One bracket, the same in all six joints of a robot, holds the solenoid whose pin stops a star wheel.

Datum: the pin's axis on the carrier plate it stands on, with y outward from the motor shaft.

- Star: arms 1 mm thick, their top 1.7 mm above the plate, ending at y 1. They sweep past along x.
- Solenoid: Ø13 body with a nose M6 × 0.5, 4 mm long, that guides the Ø3 pin. The nose should end 0.5 mm above the star.
- Plate: 2.5 or 3 mm thick, with clearance holes for two M2.5 × 8 screws from below at x ±4.5, y 5.8.
- Room: standoffs 5.8 mm across at x ±12.2, y 1.7; the housing wall from y 9; a circuit board 10 mm up, open round the solenoid.

The star pushes the pin sideways with 20 N, after a blow. The coil gives off 0.36 W all day. 18,000 a year.

The shape is the same all along x: a foot outside the star and a shelf over it. I have it extruded in 6061 and saw off 14 mm lengths, which suits 18,000 a year better than milling each one. Aluminium also leads the coil's heat down into the plate.

The foot starts at y 3.3, so the star's tips pass with 2.3 mm to spare, and is 5 mm thick. The shelf's underside is 2.2 mm above the plate, half a millimetre over the star. At 4 mm thick it matches the solenoid's nose. The pin is therefore guided right above the arm that hits it, and the blow has hardly any lever.

Two M2.5 threads run up through the foot, 6.2 mm high, and the screws fill 5 to 5.5 mm of them. They stand 9 mm apart, so the 20 N push, 5.8 mm away, adds only 13 N to each. The corners of the section are rounded 0.4 mm.

The part in CadQuery (millimetres):

```python
"""Brake bracket. Stands on the bearing carrier and reaches over the star. It takes the blow on the pin, and the solenoid's heat."""

import cadquery as cq

LEAD_IN = 0.4
LIP = 0.8
PRELOAD_GAP = 0.8
SPACER = 2
BRAKE_PLATE = 0.5
LINING = 0.8
BRAKE_WELL = 1
STAR = 1
SOLENOID_NOSE = 6
SHELF0, SHELF = SPACER - BRAKE_WELL - LIP - PRELOAD_GAP + BRAKE_PLATE + LINING + STAR + 0.5, 4  # of the brake bracket, over the carrier
BRACKET_WIDTH, BRACKET_TIP, BRACKET_FOOT, BRACKET_BACK = 14, -5, 3.3, 8.3  # outward from the pin
BRACKET_SCREW, BRACKET_SCREWS = 2.5, [(x, (BRACKET_FOOT + BRACKET_BACK) / 2) for x in (-4.5, 4.5)]

BRACKET_SECTION = [(BRACKET_FOOT, 0), (BRACKET_BACK, 0), (BRACKET_BACK, SHELF0 + SHELF), (BRACKET_TIP, SHELF0 + SHELF), (BRACKET_TIP, SHELF0), (BRACKET_FOOT, SHELF0)]

bracket = (
    cq.Workplane("YZ")
    .polyline(BRACKET_SECTION)
    .close()
    .extrude(BRACKET_WIDTH / 2, both=True)
    .edges("|X")
    .fillet(LEAD_IN)
    .faces(">Z")
    .workplane(origin=(0, 0, 0))
    .hole(SOLENOID_NOSE)  # M6 x 0.5
    .pushPoints(BRACKET_SCREWS)
    .hole(BRACKET_SCREW)
)

result = bracket
```
